Crew carry this 10 kg stage light by the crown of its yoke, a bare metal bar. Design the upper half of a grip round it; a lower half, drawn to match yours, meets it on the bar's mid-plane. Take that plane and the bar's centre as datum.

- The bar is 35 mm wide and 10 mm thick, and straight for 85 mm each way. Its upper face has a groove 17 mm wide and 2.5 mm deep.
- Holes of 4.5 mm pass through the bar at 58 mm each side of centre. Screws of 3.5 mm come up through them from the lower half, their tips 11 mm above the mid-plane.
- At the centre a 30 mm round metal neck rises from the bar; it widens to 50 mm at a height of 17.2 mm.

It may take the lamp's whole weight, 100 N, from a gloved hand. 3,000 a year, indoors.

A hand wants a rounded, swelling shape, and the screws should not show on top. Both point to a moulding, in glass-filled nylon, PA6-GF30, which is tough and holds thread-forming screws.

The shell is 148 mm long, within the bar's straight part. It is 50 mm wide in the middle and 43 at the ends, with a 2.5 mm wall. It rises to 17 mm, just under the metal collar, and a 30.6 mm opening lets the neck through. End notches, 35.6 mm wide, fit over the bar.

Two 8 mm posts at 58 mm reach down into the bar's groove and stand on its floor, 2.5 mm above the mid-plane. They carry a push from above straight to the metal. A lift hangs on the two screws, which have 8.5 mm of thread each. Their cored holes stop at 12 mm, beyond the screws' tips.

One short inner rib takes the gate, so its scar is hidden.

The part in FreeCAD (millimetres):

```python
"""Upper grip."""

from math import cos, radians, sin, tan

import FreeCAD as App
import Part
from FreeCAD import Vector

wall, draft = 2.5, 1
yoke_w = 35
yoke_t = 10
groove_depth = 2.5
grip_len, grip_w, grip_h, grip_screw_x = 148, 50, 17, 58
grip_rib_x, grip_rib_y = (8, 9.8), 19.5  # takes the gate, off the seam and clear of the other half's rib


def post(d, z0, z1, taper):
    """A round post, d across at z0, that narrows toward z1."""
    height = abs(z1 - z0)
    return Part.makeCone(
        d / 2, d / 2 - height * tan(radians(taper)), height, Vector(0, 0, z0), Vector(0, 0, z1 - z0)
    )


def pilot(d, z0, z1):
    """A cored hole for a thread-forming screw of size d, from its mouth z0."""
    return post(0.82 * d, z0, z1, 0.55)


def slab(x0, x1, y0, y1, z0, z1, taper):
    """A block of the given size at z0 that narrows toward z1."""
    a, b, height = abs(x1 - x0) / 2, abs(y1 - y0) / 2, z1 - z0
    inward = height * tan(radians(taper))
    block = Part.makeWedge(
        -a, 0, -b, -b + inward, -a + inward,
        a, height, b, b - inward, a - inward,
    )
    block.rotate(Vector(0, 0, 0), Vector(1, 0, 0), 90)  # a wedge narrows along y
    return block.translated(Vector((x0 + x1) / 2, (y0 + y1) / 2, z0))


def grip_body(inset=0.0):
    side, mid = radians(84), radians(48)
    sections = []
    for x, w, h in ((-grip_len / 2, grip_w - 7, grip_h - 6), (0, grip_w, grip_h), (grip_len / 2, grip_w - 7, grip_h - 6)):
        height = h - inset + 1
        radius = h * 0.7 - inset
        foot = w / 2 - inset + 1 / tan(side)  # 1 mm below z = 0, where the slab trims it
        corner = w / 2 - inset - height / tan(side)
        setback = radius / tan(mid)
        right = [
            (foot, -1),
            (corner + setback * cos(side), height - setback * sin(side)),
            (corner - setback + radius * cos(mid), height - radius + radius * sin(mid)),
            (corner - setback, height),
        ]
        r = [Vector(x, y, z) for y, z in right]
        l = [Vector(x, -y, z) for y, z in right]
        edges = [
            Part.LineSegment(l[0], r[0]),
            Part.LineSegment(r[0], r[1]),
            Part.Arc(r[1], r[2], r[3]),
            Part.LineSegment(r[3], l[3]),
            Part.Arc(l[3], l[2], l[1]),
            Part.LineSegment(l[1], l[0]),
        ]
        sections.append(Part.Wire([edge.toShape() for edge in edges]))
    body = Part.makeLoft(sections, True, False, False, 8)
    return body.common(slab(inset - grip_len / 2 + 0.2, grip_len / 2 - inset - 0.2, -40, 40, 0, grip_h - inset, 6))


def grip_notch():
    return slab(-90, 90, -yoke_w / 2 - 0.3, yoke_w / 2 + 0.3, 0, yoke_t / 2 + 0.1, draft)


def grip_half():
    rib = slab(*grip_rib_x, grip_rib_y, grip_w / 2, 0, grip_h, 0.6)
    cavity = grip_body(wall).cut(rib)  # leaves the rib standing
    return grip_body().cut(cavity).cut(grip_notch())


grip = grip_half().cut(Part.makeCylinder(30.6 / 2, 10, Vector(0, 0, 10)))
for x in (-grip_screw_x, grip_screw_x):
    grip = grip.fuse(post(8, grip_h - 4.5, yoke_t / 2 - groove_depth, draft).translated(Vector(x, 0, 0)))
    grip = grip.cut(pilot(3.5, 2, grip_h - 5).translated(Vector(x, 0, 0)))

result = grip
Part.show(result)
```
